- Links a floor scrubber's lifting arm to its removable squeegee bar, and lets the bar rock 2° each way to follow the floor. 200 a year.
- Datums: the rear face of the arm's end plate, and the floor.
- Three pivot screws with 12 mm shoulders and M10 threads point to the rear: one in the middle at height 76, two at 80 mm either side at height 96. Bush flanges need 2 mm between plate and carrier.
- The bar's flat top is at height 58. Two M8 hand knobs hold it, 42 mm behind the plate and 70 mm either side.
- The bar must come away to the rear when it catches on something.
- Two support wheels, 52 mm across, on M8 shoulder screws 27 mm behind the plate, inner faces 140 mm from the middle. They touch down once the blades have sunk 3 mm.
- The bar weighs under 10 kg and hangs from this part when raised. Always wet.

The pivots need an upright face, the bar a level one and the wheels two side faces. One 4 mm S235 blank with three bends gives all four, cut by laser and powder coated.

The upright is 200 mm wide and has three 10.2 mm holes. They are drilled after bending, because bending scatter would otherwise tilt the bar. The level part lies on the bar and ends 68 mm behind the arm's plate.

Its two knob slots are 9 mm wide and open to the rear. The knobs clamp by friction alone, so a bar that catches slides out instead of bending the arm, and a cleaner needs only to loosen them.

Two legs, 26 mm wide, fold down at 140 mm either side. The wheel axes lie at 26 + 3 = 29 mm above the floor, so the wheels take over after 3 mm. Their holes are tapped M8 after bending too.

The part in CadQuery (millimetres):

```python
"""Squeegee carrier. x points to the rear, and the rear face of the arm's end plate lies at x = 414; z = 0 is the floor."""

import cadquery as cq

SIDES = (-1, 1)  # left, right
PLATE = 4
TOWER_HALF = 100
GUARD_D = 52
FLANGE_T = 8
ARM_WEB, KNOBS = (366, 406), [(456, side * 70) for side in SIDES]
ROLL_X = ARM_WEB[1] + FLANGE_T + 2
ROLL_Z = 76
ROLL_GUIDE = (80, 96)
ROLL_TOP = 112
CARRIER_X = 482
CARRIER_HALF = 140
SUPPORT_X, LIE_OVER = 441, 3  # two wheels carry the bar once the blades have sunk so far
BAR_Z = 54

ROLL_PINS = [(0, ROLL_Z), *((side * ROLL_GUIDE[0], ROLL_GUIDE[1]) for side in SIDES)]

low, front, wheel_z = BAR_Z + PLATE, ROLL_X + 3 * PLATE, GUARD_D / 2 + LIE_OVER

tower = (
    cq.Workplane("XZ", origin=(0, TOWER_HALF, 0))
    .polyline([
        (ROLL_X, ROLL_TOP),
        (ROLL_X, low),
        (CARRIER_X, low),
        (CARRIER_X, low + PLATE),
        (ROLL_X + PLATE, low + PLATE),
        (ROLL_X + PLATE, ROLL_TOP),
    ])
    .close()
    .extrude(2 * TOWER_HALF)
    .edges(cq.selectors.NearestToPointSelector((ROLL_X + PLATE, 0, low + PLATE)))
    .fillet(PLATE)
    .edges(cq.selectors.NearestToPointSelector((ROLL_X, 0, low)))
    .fillet(2 * PLATE)
)

# legs for the wheels
legs = (
    cq.Workplane("YZ", origin=(front, 0, 0))
    .polyline([
        (CARRIER_HALF, wheel_z - 12),
        (CARRIER_HALF, low + PLATE),
        (-CARRIER_HALF, low + PLATE),
        (-CARRIER_HALF, wheel_z - 12),
        (-CARRIER_HALF + PLATE, wheel_z - 12),
        (-CARRIER_HALF + PLATE, low),
        (CARRIER_HALF - PLATE, low),
        (CARRIER_HALF - PLATE, wheel_z - 12),
    ])
    .close()
    .extrude(2 * (SUPPORT_X - front))
    .edges("|X and >>Z[-2]")
    .fillet(PLATE)
    .edges("|X and >Z")
    .fillet(2 * PLATE)
)

# open to the rear: the bar breaks away when it catches
knob_slots = (
    cq.Workplane("XY", origin=(0, 0, low))
    .pushPoints([(x + 20, y) for x, y in KNOBS])
    .slot2D(40 + 9, 9)
    .extrude(PLATE)
)

pin_holes = (
    cq.Workplane("YZ", origin=(ROLL_X, 0, 0))
    .pushPoints(ROLL_PINS)
    .circle(10.2 / 2)
    .extrude(PLATE)
)

wheel_holes = (
    cq.Workplane("XZ", origin=(SUPPORT_X, CARRIER_HALF + PLATE, wheel_z))
    .circle(8 / 2)
    .extrude(2 * (CARRIER_HALF + PLATE))
)

result = tower.union(legs).cut(knob_slots).cut(pin_holes).cut(wheel_holes)
```
